A light curtain guards the side of a moving carriage. One post on the carriage holds the light bar, and a second, identical post at the end of the rails holds the mirror that sends the beams back.

Heights are from the post's lower end as it stands:
- Bar and mirror each have a back plate 26 x 1060 x 3 mm with two M6 x 10 screws, 1030 mm apart and centred in height. The housings are 50 mm wide and weigh under 2 kg.
- They face each other along the rails, up to 7.5 m apart; the bar's range is 8 m.
- On the carriage the post's side lies against the edges of two steel plates, at 213 to 240 and 390 to 410 mm.
- At the rails' end it meets only the end of a steel arm 80 mm wide, at 25 to 50 mm.
- Indoors.
- Needed: two a year.

The units weigh next to nothing, so aim and screw threads decide this part, not strength. At 7.5 m a bar that is turned by one thousandth of a radian moves its beams by 7.5 mm, and a mirror that is twisted as much sends them back 15 mm off, because reflection doubles the angle. The mirror's post also stands free for 1010 mm above its arm. A closed box section resists bending and twisting alike, and I take 40 x 100 mm.

The wall is 6 mm because the M6 screws bite straight into it: six turns of thread, where a 3 mm wall would give three. No nuts are needed inside a closed tube.

The length is 1060 mm, the same as the back plates. The threads sit 15 mm from either end and 25 mm off the middle of the 100 mm side, so the 50 mm housing ends flush with the post's edge. Turned end for end, the same post puts the mirror at the opposite edge, facing the bar. One drawing serves both.

It is sawn from S355 hollow section, tapped, welded in place and painted with the threads masked.

The threads are fixed, and a hollow section's side may be 1 degree out of square, which alone would put the bar's beams 130 mm off at 7.5 m. So both posts are welded plumb, and bar and mirror are then turned true with shims under one long edge of the back plate, beside both screws. Across the plate's 26 mm, 1 degree takes 0.45 mm, so shims of up to 0.5 mm are enough. The M6 x 10 screws still fill all six turns.

CAD program (OpenSCAD, mm):

```openscad
// Curtain post.

$fn = 96;

CURTAIN_Z = [225, 1285];
SIDES = [-1, 1];

CURTAIN_H = CURTAIN_Z[1] - CURTAIN_Z[0];
CURTAIN_HOLES = 1030;

eps = 0.01;

module centred(w, h, r) {
    offset(r = r)
        square([w - 2 * r, h - 2 * r], center = true);
}

module box_section(w, h, wall) {
    difference() {
        centred(w, h, 2 * wall);
        centred(w - 2 * wall, h - 2 * wall, wall);
    }
}

module curtain_post() {
    difference() {
        linear_extrude(CURTAIN_H)
            box_section(40, 100, 6);
        for (s = SIDES)  // M6 threads; shims under the back plates set the aim
            translate([0, -25, (CURTAIN_H + s * CURTAIN_HOLES) / 2])
                rotate([0, 90, 0])
                    cylinder(d = 6, h = 20 + eps);
    }
}

curtain_post();
```
